Two beech slats of a folding rule turn about this pin, which also holds them together against the springs between them. Heights are from the seat under its head.

- First slat: counterbore 6.2 mm wide, 0.4 mm deep; hole 2.7 mm through 0.97 mm of wood, with a 0.15 mm chamfer at the seat. The pin must not turn here.
- Steel plates between the slats: 2.6 mm holes, free to turn.
- Second slat: 2.7 mm hole, then a loose washer, 6 mm outside and 2.7 mm bore, whose outer face is at 5.95 mm. The slat's surface is 0.3 mm beyond. This end must turn.
- Nothing may stand above either slat.
- Pull: 60 N standing, 100 N in the click.
- Slat thickness varies, so the length must be settled at assembly, with presses on both sides.
- 4.5 million a year, in damp and dust.

A pin that sets its own length at assembly points to a semi-tubular rivet. It is cold-headed from C10C steel, soft enough to roll, and zinc plated.

The head is 6 mm across and 0.4 mm high, flush in its counterbore. It spreads 100 N over about 21 mm² of wood, or 5 MPa on average.

Under it a knurled neck, 2.8 mm across and 0.8 mm long, presses into the 2.7 mm hole and keeps the rivet from turning. Past the chamfer it grips only 0.65 mm of wood, so the head and the plates have to hold it square. A short cone leads the neck in.

The shank is 2.5 mm, free in the plates and clear of the second slat's wood. Its end is bored 1.8 mm so that the wall rolls outward to a 4 mm rim, 0.3 mm high, which overlaps the washer's bore and ends flush. Rolling stops when the slats close on a feeler, whatever their thickness.

The model, in OpenSCAD:

```openscad
// Rivet. The head bears at z = 0. The hollow tail is rolled down until the slats close on a feeler as thick as the gap,
// so the thickness of the wood changes neither gap nor preload.

$fn = 96;
eps = 0.01;

THICK = 3.2;
GAP = 0.25;
PIVOT_D = 2.7;
HEAD_D = 6;
HEAD_R = 0.2;
HEAD_H = 0.4;  // the head and the rolled tail lie flush in their counterbores
CURL_H = 0.3;
SHANK_D = 2.5;
BORE_D = 1.8;
BORE_L = 0.8;
CURL_D = 4;
TIP_LEAD = 0.15;
NECK_D = PIVOT_D + 0.1;  // knurled and tight in the wood
NECK_L = 0.8;
NECK_R = 0.15;
GRIP = 2 * THICK + GAP - HEAD_H - CURL_H;
rolled = true;

tail = CURL_H * (CURL_D ^ 2 - BORE_D ^ 2) / (SHANK_D ^ 2 - BORE_D ^ 2);  // before it is rolled
tip_r = (rolled ? CURL_D : SHANK_D) / 2;
tip_h = rolled ? CURL_H : tail;

function arc(center, r, from, to, n = $fn / 4) =
    [for (i = [0:n]) let (a = from + (to - from) * i / n) center + r * [cos(a), sin(a)]];

module rivet() {
    rotate_extrude()
        polygon(concat(
            [[0, -HEAD_H]],
            arc([HEAD_D / 2 - HEAD_R, HEAD_R - HEAD_H], HEAD_R, -90, 0),
            [[HEAD_D / 2, 0]],
            arc([NECK_D / 2 + NECK_R, NECK_R], NECK_R, 270, 180),
            [
                [NECK_D / 2, NECK_L],
                [SHANK_D / 2, NECK_L + NECK_R],  // leads the neck into the wood
                [SHANK_D / 2, GRIP],
                [tip_r, GRIP],
                [tip_r, GRIP + tip_h - TIP_LEAD],
                [tip_r - TIP_LEAD, GRIP + tip_h],
                [0, GRIP + tip_h]
            ]
        ));
}

module bore() {
    translate([0, 0, GRIP - BORE_L])
        cylinder(d = BORE_D, h = BORE_L + tip_h + eps);
}

difference() {
    rivet();
    bore();
}
```
